Where its left hand would be, a toy robot has a glowing dome, lit by one 5 mm lamp on the forearm's axis. The forearm is a shell in two halves that close round the dome: its end wall has a 46.7 mm opening and is 2 mm thick, and a shelf inside, with the same opening, stands 4.5 mm from the wall's outer face, with at least 28 mm radius free between them. The gap between wall and shelf is 2.5 mm at the shell's seam and narrows, by the mould's draft, to 1.9 mm at 25 mm from the seam. The lamp's tip is 4.9 mm inside that outer face and points out. The light should look even rather than show as a point, and the dome must survive knocks and a 10 N push by a child. Production is 100,000 a year, one to a robot.

Knocks and light together point to polycarbonate, in a milky grade that scatters the lamp's point. It is injection moulded in a polished mould.

The dome stands 17 mm out of the forearm, which puts its inner surface about 20 mm from the lamp's tip and gives the light room to spread. The wall is 1.5 mm throughout the curve.

A 46.6 mm neck fits the opening. Behind it a flange, 50.6 mm across and 1.8 mm thick, overlaps the end wall by almost 2 mm all round. It lies in the gap under the shelf, with barely 0.1 mm to spare where that is narrowest, so the closing halves hold it without glue or screws, and a push inward bears on the shelf. The whole piece is a body of revolution that leaves a plain two-part mould.

The corner between neck and flange has a 0.5 mm radius, because polycarbonate cracks from a sharp notch there when it is knocked. The neck has only 0.05 mm of room in the opening, so the forearm's designer is asked for a 0.6 mm chamfer on the opening's inner edge. It clears the radius and still leaves the flange 1.3 mm of flat wall to bear on.

CAD program (CadQuery, mm):

```python
"""Light dome, tip down: z = 175.5 is the outer face of the forearm's end wall, and the forearm lies above it."""

import math

import cadquery as cq

FOREARM_FOOT = 175.5
HAND_R, HAND_FLANGE_R, HAND_FLANGE, HAND_TOP = 23.3, 25.3, 177.8, 179.6
DOME_TIP = 158.5
HAND_FILLET = 0.5  # between neck and flange; a 0.6 mm chamfer on the forearm's opening clears it

wall, top = 1.5, HAND_TOP


def arc_middle(tip, end):
    """Middle of the arc that leaves the axis level at height tip and runs to end."""
    x, rise = end[0], end[1] - tip
    radius = (x**2 + rise**2) / (2 * rise)
    angle = math.atan2(rise, x)
    return (radius * math.sin(angle), tip + radius * (1 - math.cos(angle)))


outside = (HAND_R - 0.4, FOREARM_FOOT)
inside = (HAND_R - 0.3 - wall, FOREARM_FOOT + 0.5)

dome = (
    cq.Workplane("XZ")
    .moveTo(0, DOME_TIP)
    .threePointArc(arc_middle(DOME_TIP, outside), outside)
    .lineTo(HAND_R, HAND_FLANGE)
    .lineTo(HAND_FLANGE_R, HAND_FLANGE)
    .lineTo(HAND_FLANGE_R, top)
    .lineTo(HAND_R - wall + 0.2, top)
    .lineTo(*inside)
    .threePointArc(arc_middle(DOME_TIP + wall, inside), (0, DOME_TIP + wall))
    .close()
    .revolve(360, (0, 0, 0), (0, 1, 0))
)
dome = dome.edges("%CIRCLE").filter(lambda e: abs(e.radius() - HAND_R) < 1e-3).fillet(HAND_FILLET)

result = dome
```
